This piece turns a piston's 2.55 mm forward stroke into equal outward travel of three gripper jaws, and pulls them back. Heights are from the end of its shaft, jaws closed.
- Shaft: runs in a 6 mm hole with a U-cup seal; its end sits 3 mm deep in the piston, held by an M3 bolt that reaches 4.75 mm in.
- Closed stop: a wall at 10.85.
- Jaws, 120° apart: each has a T-groove 4.6 × 1.26 mm with a 2.5 mm mouth between hooks 1.35 thick, from height 12.35 to 16.28. The groove's pushing face crosses height 12.35 at radius 7.5 and leans inward, toward the front, at 40° to the axis.
- Entry: from the front, through slots 5.05 wide that meet in a 7.4 mm hole. The jaws are in these slots already, 4.3 mm out from closed, and this piece draws them home as it goes in. A cover lies at 18.85.
- Force: 121 N pulling, 141 N pushing; one jaw may take it all. Greased.
- Yearly need: 3,000.

Shaft and arms are one piece, so all three wedges keep their place to the shaft that guides them. C45 is turned from bar, the arms are milled on a tilted indexer, and the piece is hardened. Shaft and pushing faces are then ground.

The shaft is 5.96 mm, with a 5.5 mm relief under the head where the wheel runs out. An M3 thread 6 mm deep takes the bolt.

Each arm is a T: head 3.9 × 1.2 mm, web 2.2 mm, and 1.6 mm grooves behind the head for the 1.35 mm hooks. The 3.9 mm width passes the 5.05 mm slots. If one jaw takes the whole pull, the web sees 121 / sin 40° = 188 N, about 26 MPa over the 3.8 mm of slope still engaged at full stroke, where it tapers.

The arms' feet taper by 0.5 mm a side, so they find the jaws' grooves when pushed in. The head is 5.1 mm long; at full stroke its top reaches 18.5, which clears the cover by 0.35 mm.

The model, in CadQuery:

```python
"""Cam. Shaft and three sloping arms of T-section"""

from math import cos, radians, sin, tan
import cadquery as cq

LEAD_IN = 0.3
ARM_ANGLES = (0, 120, 240)  # from the first jaw
M3 = 3
M3_DRILL = 2.5
M3_SINK = 3.3
DRILL_POINT = 118
BORE_END = 18.2
ROD_D = 6
CHAMBER_Z = 23.5
SLOT_Z = 25
WEDGE_ANGLE = 40
WEDGE_R = 7.5  # where the pushing face meets the jaw's underside
TEE_W, TEE_T, WEB_W = 3.9, 1.2, 2.2
WEDGE_PLAY = 0.06
HOOK_GROOVE = 1.6
FOOT_LEAD, TEE_LEAD_L, WEB_LEAD_L = 0.5, 1.2, 2  # T-head and web taper to the arm's foot, by this much a side
STROKE = 2.55  # moves each jaw 2 once the play of wedge and slide is taken up
PISTON_Z = 6.1
PISTON_L = BORE_END - STROKE - PISTON_Z
SPIGOT_DEPTH = 3
CAM_Z = PISTON_Z + PISTON_L - SPIGOT_DEPTH
SHAFT_D, SHAFT_L, SHAFT_CHAMFER = ROD_D - 0.04, CHAMBER_Z - CAM_Z, 0.4
SHAFT_RELIEF_D, SHAFT_RELIEF_W = 5.5, 0.9
CAM_D, CAM_HEAD_L, CAM_FILLET = 15.4, 5.1, 4
CAM_THREAD, CAM_DRILL = 6, 7.5


def polar(r, angle):
    return r * cos(radians(angle)), r * sin(radians(angle))


def wedge_plane(x, z):
    """A pushing face through (x, 0, z): its x runs down the slope, its normal points from the cam into the jaw."""
    along, across = polar(1, WEDGE_ANGLE)
    return cq.Plane(origin=(x, 0, z), xDir=(across, 0, -along), normal=(along, 0, across))


CAM_WEDGE = cq.Workplane(wedge_plane(WEDGE_R, SLOT_Z - CAM_Z)).workplane(offset=-WEDGE_PLAY / 2)
FOOT_X = (CAM_WEDGE.workplane(offset=-TEE_T).plane.origin.z - SHAFT_L) / cos(radians(WEDGE_ANGLE))  # down the slope, to where a pulling face ends


def blind_hole(d, depth, tap, tap_depth, sink):
    """What a drill, a tap and a countersink take away under z = 0."""
    point = d / 2 / tan(radians(DRILL_POINT / 2))
    mouth = tap / 2
    return (
        cq.Workplane("XZ")
        .polyline([(0, 0), (sink / 2, 0), (mouth, mouth - sink / 2), (mouth, -tap_depth), (d / 2, -tap_depth),
                   (d / 2, -depth), (0, -depth - point)])
        .close()
        .revolve(360, (0, 0, 0), (0, 1, 0))
    )


def cam_head():
    """The head: three arms that pass through the necks of the T-slots, tapered at their ends."""
    r, half = CAM_D / 2, TEE_W / 2
    arm = (
        cq.Workplane("XY", origin=(0, 0, SHAFT_L))
        .polyline([(0, -half), (r - TEE_LEAD_L, -half), (r, FOOT_LEAD - half), (r, half - FOOT_LEAD), (r - TEE_LEAD_L, half), (0, half)])
        .close()
        .extrude(CAM_HEAD_L)
    )
    star = arm
    for angle in ARM_ANGLES[1:]:
        star = star.union(arm.rotate((0, 0, 0), (0, 0, 1), angle))
    star = (
        star.edges("|Z")
        .edges(cq.selectors.BoxSelector((-TEE_W, -TEE_W, SHAFT_L), (TEE_W, TEE_W, SHAFT_L + CAM_HEAD_L)))
        .fillet(CAM_FILLET)
    )
    disc = cq.Workplane("XY", origin=(0, 0, SHAFT_L)).circle(r).extrude(CAM_HEAD_L).faces("<Z").chamfer(LEAD_IN)
    return star.intersect(disc)


r, relief_z = SHAFT_D / 2, SHAFT_L - SHAFT_RELIEF_W
cam = (
    cq.Workplane("XZ")
    .polyline([(0, 0), (r - SHAFT_CHAMFER / 2, 0), (r, SHAFT_CHAMFER), (r, relief_z), (SHAFT_RELIEF_D / 2, relief_z),
               (SHAFT_RELIEF_D / 2, SHAFT_L), (0, SHAFT_L)])
    .close()
    .revolve(360, (0, 0, 0), (0, 1, 0))
    .union(cam_head())
)

# Each arm: its pushing face, and a groove in each side for the jaw's hooks
above = CAM_WEDGE.rect(CAM_D, 2 * TEE_W).extrude(CAM_HEAD_L)
groove = (
    CAM_WEDGE.workplane(offset=-TEE_T)
    .polyline([(-CAM_D / 2, WEB_W / 2), (FOOT_X - WEB_LEAD_L, WEB_W / 2), (FOOT_X + WEB_LEAD_L / 2, WEB_W / 2 - 1.5 * FOOT_LEAD),
               (FOOT_X + WEB_LEAD_L / 2, TEE_W), (-CAM_D / 2, TEE_W)])
    .close()
    .extrude(-HOOK_GROOVE)
)
for angle in ARM_ANGLES:
    for tool in (above, groove, groove.mirror("XZ")):
        cam = cam.cut(tool.rotate((0, 0, 0), (0, 0, 1), angle))

cam = cam.cut(blind_hole(M3_DRILL, CAM_DRILL, M3, CAM_THREAD, M3_SINK).rotate((0, 0, 0), (1, 0, 0), 180))

result = cam
```
